A small belt motor in a robot's forearm hangs on a steel plate. This part lifts the plate off the casting, so that the motor's pulley lines up with its belt.

Datum: the casting's flat side face, and the wrist axis square to it.

- Casting: two M4 threads 42.5 mm behind the axis, one 7 mm below its height and one 19 mm above, so 26 mm apart. The flat land round them runs from 31 to 59 mm behind the axis, between a gear flange and an opening.
- Motor plate: its underside must lie 10 mm above the face. The same two screws hold it, and it slides 3 mm under them to tension the belt.
- Load: belt pull of about 50 N at starts, 26 mm above the face.
- Closed and dry; 600 pieces a year.

The pull tries to tip the plate with 50 N × 26 mm = 1.3 N m, so the spacer needs a broad foot more than strength. Two loose sleeves would do the lifting, but each would stand on a small ring, and both would have to be held while the screws go in. One bar under both screws is steadier and simpler to fit.

It is cut from 10 mm S355 plate, so the plate's own thickness sets the height and no face has to be machined. The outline is a slot shape, 42 × 16 mm. That leaves 3.5 mm to the gear flange and stays clear of the opening. The round ends leave nearly 6 mm of metal round each hole.

The 4.5 mm holes are drilled in a jig, so they run square through the full thickness. Zinc plating keeps rust off.

The part in CadQuery (millimetres):

```python
"""A5 motor spacer.

The wrist axis is x = y = 0, with x forward and y up. The motor plate lies on the face at z = 0, and the face at z = 10 stands on the casting.
"""

import cadquery as cq

CLEAR = {3: 3.4, 4: 4.5, 5: 5.5, 10: 11}

A5_SPACER_T = 10
FORE_PLATE_TAPS = ((-42.5, -7), (-42.5, 19))

(x, low), (_, high) = FORE_PLATE_TAPS

spacer = (
    cq.Workplane("XY")
    .center(x, (low + high) / 2)
    .slot2D(high - low + 2 * 8, 2 * 8, 90)
    .extrude(A5_SPACER_T)
    .faces(">Z")
    .workplane(origin=(0, 0, 0))
    .pushPoints(FORE_PLATE_TAPS)
    .hole(CLEAR[4])
)

result = spacer
```
